This part hangs a drone's payload release from the airframe, carries its servo and guides the sliding pin that holds the load. Datum: servo shaft axis (x, y = 0) and upper face of the servo's ears (z = 0). Sizes in mm.

- Airframe: face at y = −15.4. M3 screws at x = −12.1, 6.1, 24.3, 42.5 with z = 4.3, and x = 24.3, 42.5 with z = 10.1.
- Servo: case 40.7 × 19.7, centred at x = 10, continues above the ears. Ear holes for M3 on 48 × 10.
- Pin: diameter 3.92, along x at y = 15.1, z = 7.2. Tip at x = 56.5 shut, 37.5 open. A screw head on its tail reaches x = 25 when shut.
- Crank and link sweep x < 25.7 where y > −8 and z > 5.
- Load: 147 N towards +y, on a ring up to 7 thick.

Keep it light. Outdoor use, no grease, 1,500 a year.

The pin needs support on both sides of the ring, on one axis. I make the part in one piece and run a single 4 mm bore through guide block and finger.

The block spans x = 26 to 41.2: 1 mm clear of the screw head, and 3.7 mm longer than the open pin's tip needs. The link's eye comes within 0.3 mm of the block, but its end lies inside the pin's diameter there and would follow the pin into the bore. An 8.6 mm gap takes the ring, and its root is rounded at 4.2 mm.

The bridge behind the gap is 2.9 × 11.4 mm. With the whole load on the finger it sees 147 × 6.8 / 16 mm³ = 63 MPa, well below the 275 MPa yield of 6061-T6.

Plate and flange are 2.7 mm thick, which gives an M3 thread five turns. The flange rises from 9 to 15 mm only where the second row of screws needs it. A triangular opening between jaw and flange saves mass.

At 1,500 a year I mill it from solid and avoid a casting die. The window's 1.6 mm corners suit a 3 mm cutter.

The part in CadQuery (millimetres):

```python
"""Bracket. Plate, flange, guide block and finger, milled from one block."""

import cadquery as cq

CASE_X = 10                                  # middle of the case, from the output shaft
MOUNT_X, MOUNT_Y = 48, 10                    # hole pattern of a standard-size servo
LEAD_IN = 0.3
PLATE_T, PLATE_Y, JAW_H = 2.7, 13, 11.4
FLANGE_Y, FLANGE_T, FLANGE_X0, FLANGE_L, STEP_X, FLANGE_H, STEP_H = -15.4, 2.7, -17.4, 66, 21, 9, 15
FLANGE_IN, FLANGE_X1 = FLANGE_Y + FLANGE_T, FLANGE_X0 + FLANGE_L
HOLE_X0, HOLE_PITCH, ROW_H, ROW_PITCH, SLOT_L, SLOT_W = -12.1, 18.2, 4.3, 5.8, 10.5, 2.7
FLANGE_HOLES = [(HOLE_X0 + i * HOLE_PITCH, ROW_H + row * ROW_PITCH) for row in (0, 1) for i in range(2 * row, 4)]
FLANGE_SLOTS = [(HOLE_X0 + (i + 0.5) * HOLE_PITCH, ROW_H + row * ROW_PITCH) for row in (0, 1) for i in range(2 * row, 3)]
WINDOW_L, WINDOW_W, WINDOW_R = 41.1, 20.3, 1.6                       # takes a standard-size servo
NOSE_HOLE_X, NOSE_HOLE_D = -15.5, 4
BLOCK_X0, BLOCK_X1, BLOCK_Y0, MOUTH_Y = 26, 41.2, 11.3, 19.2
GAP, ROOT_Y, JAW_Y, FINGER_R = 8.6, 1.9, -1, 17.3
FINGER_X = BLOCK_X1 + GAP
PIN_Y, PIN_H, PIN_BORE = 15.1, 7.2, 4
EDGE_BREAK, FLANGE_BREAK, HOLE_BREAK = 0.25, 0.6, 0.15
PLATE = [(FLANGE_X0, FLANGE_Y, 0), (56.8, FLANGE_Y, 4.7), (49.2, -2.3, 3.2, FINGER_R), (51.9, 19.3, 0.5), (FINGER_X, 18.2, 0.6),
         (FINGER_X, ROOT_Y, 4.2), (BLOCK_X1, ROOT_Y, 4.2), (BLOCK_X1, MOUTH_Y, 0.8), (BLOCK_X0, MOUTH_Y, 0.6), (BLOCK_X0, PLATE_Y, 2.2),
         (-12.9, PLATE_Y, 6), (-19.9, 0, 5), (-15.3, -8.3, 3.2), (FLANGE_X0, -11.5, 1.5)]
JAW = [(BLOCK_X0, BLOCK_Y0, 0.6), (37, BLOCK_Y0, 4.5), (39.6, JAW_Y, 7), (60, JAW_Y, 0), (60, 25, 0), (BLOCK_X0, 25, 0)]
OPENING = [(34.7, FLANGE_IN + 0.1, 2.8), (52.1, FLANGE_IN + 0.1, 2.8), (46, 1.3, 3.2)]
PIN_L = 35
M3 = 3
MOUNTS = [(CASE_X + i * MOUNT_X / 2, j * MOUNT_Y / 2) for i in (-1, 1) for j in (-1, 1)]


def outline(corners):
    """A closed outline through corners (x, y, radius[, radius of the next side])."""
    path = cq.Workplane("XY").moveTo(*corners[0][:2])
    for here, there in zip(corners, corners[1:]):
        if len(here) == 4:
            path = path.radiusArc(there[:2], -here[3])
        else:
            path = path.lineTo(*there[:2])
    sketch = cq.Sketch().face(path.close().val())
    for x, y, radius, *_ in corners:
        if radius:
            sketch = sketch.reset().vertices(cq.selectors.NearestToPointSelector((x, y, 0))).fillet(radius)
    return sketch.reset()


def prism(corners, height):
    return cq.Workplane("XY").placeSketch(outline(corners)).extrude(height)


flange = (
    cq.Workplane("XY", origin=(FLANGE_X0, FLANGE_Y, 0))
    .box(FLANGE_L, FLANGE_T, FLANGE_H, centered=False)
)
step = (
    cq.Workplane("XY", origin=(STEP_X, FLANGE_Y, 0))
    .box(FLANGE_X1 - STEP_X, FLANGE_T, STEP_H, centered=False)
)
window = (
    cq.Workplane("XY", origin=(CASE_X, 0, 0))
    .rect(WINDOW_L, WINDOW_W)
    .extrude(PLATE_T)
    .edges("|Z")
    .fillet(WINDOW_R)
)

bracket = (
    prism(PLATE, PLATE_T)
    .union(prism(PLATE, JAW_H).intersect(prism(JAW, JAW_H)))
    .union(flange)
    .union(step)
    .cut(prism(OPENING, PLATE_T))
    .cut(window)
    .moveTo(NOSE_HOLE_X, 0)
    .circle(NOSE_HOLE_D / 2)
    .cutBlind(PLATE_T)
)
bracket = bracket.faces("|Z").faces("<Z or >Z[-2]").edges().chamfer(EDGE_BREAK)
bracket = bracket.faces(">Z").edges().chamfer(FLANGE_BREAK)
bracket = bracket.pushPoints(MOUNTS).circle(M3 / 2).cutBlind(PLATE_T)

# Airframe face: six M3 holes and four slots.
bracket = bracket.cut(
    cq.Workplane("XZ", origin=(0, FLANGE_Y, 0))
    .pushPoints(FLANGE_HOLES)
    .circle(M3 / 2)
    .pushPoints(FLANGE_SLOTS)
    .slot2D(SLOT_L, SLOT_W)
    .extrude(-FLANGE_T, combine=False)
)
airframe = bracket.faces("<Y").val()
bracket = bracket.newObject(
    [edge for wire in airframe.innerWires() for edge in wire.Edges()]
).chamfer(HOLE_BREAK)

# One bore through block and finger, with a lead-in where the pin is entered.
entry = cq.Workplane(cq.Plane(origin=(BLOCK_X0, PIN_Y, PIN_H), xDir=(0, 1, 0), normal=(-1, 0, 0)))
bracket = bracket.copyWorkplane(entry).cskHole(PIN_BORE, PIN_BORE + 2 * LEAD_IN, 90, depth=PIN_L)

result = bracket
```
